This part keeps a 16.5 kg battery down in its tray while a robot drives over thresholds.

1. The battery is 196 mm wide and 160 mm high, with a flat top. It slides in lengthwise after this part has been fitted, and must come out without removing it.
2. A strip of foam 20 mm wide and 2 mm thick goes between the two. It works when squeezed by about a third.
3. M5 threads lie 115 mm left and right of the battery's middle, under the tray's floor. The battery stands on that floor, which reaches 127 mm to each side.
4. An upward jolt of 2 g: 324 N.
5. Place: inside the body, with some condensation.
6. Quantity: 120 a year.

The battery has to slide through, so this is a fixed bridge and not a buckle. Flat steel bar of 25 × 2 mm is bent four times into a hat, drilled and zinc-plated. No tool is needed for 120 a year.

Inside it is 198 mm wide, 1 mm clear of the battery on each side. The top stands 161.4 mm above the tray's floor, so the foam is squeezed from 2 to 1.4 mm and keeps the battery from rattling.

The feet can be worked out; how far the top bows over the battery is to be tested. Each leg pulls with 162 N, 10.75 mm from the edge of the screw's head: 1,740 Nmm over 16.7 mm³ is 104 MPa, against a yield of 235 MPa. The feet reach out to 127 mm, level with the tray's edge, with 5.5 mm holes at 115 mm.

CAD program (CadQuery, mm):

```python
"""Battery strap."""

import cadquery as cq

SIDES = (1, -1)
CLEAR = {3: 3.4, 4: 4.5, 5: 5.5, 6: 6.6, 8: 9, 10: 11, 12: 13}

INNER_HOLE = 115
BATTERY = (196, 340, 160)
STRAP_W = 25
STRAP_GAP = 1.4
EAR_X = INNER_HOLE + 12
SHEET = 2

STRAP_HALF, STRAP_TOP = BATTERY[0] / 2 + SHEET + 1, BATTERY[2] + STRAP_GAP + SHEET


def make_battery_strap():
    half, top = STRAP_HALF, STRAP_TOP
    inner_half, inner_top = half - SHEET, top - SHEET
    strap = (
        cq.Workplane("XZ")
        .polyline([
            (-EAR_X, 0), (-EAR_X, SHEET), (-half, SHEET), (-half, top),
            (half, top), (half, SHEET), (EAR_X, SHEET), (EAR_X, 0),
            (inner_half, 0), (inner_half, inner_top), (-inner_half, inner_top), (-inner_half, 0),
        ])
        .close()
        .extrude(STRAP_W / 2, both=True)
    )

    # each bend: inner radius SHEET, outer radius 2 * SHEET
    for s in SIDES:
        for x, z, radius in (
            (half, SHEET, SHEET),
            (inner_half, 0, 2 * SHEET),
            (inner_half, inner_top, SHEET),
            (half, top, 2 * SHEET),
        ):
            strap = strap.edges(cq.selectors.NearestToPointSelector((s * x, 0, z))).fillet(radius)

    holes = (
        cq.Workplane("XY")
        .pushPoints([(s * INNER_HOLE, 0) for s in SIDES])
        .circle(CLEAR[5] / 2)
        .extrude(SHEET)
    )
    return strap.cut(holes)


result = make_battery_strap()
```
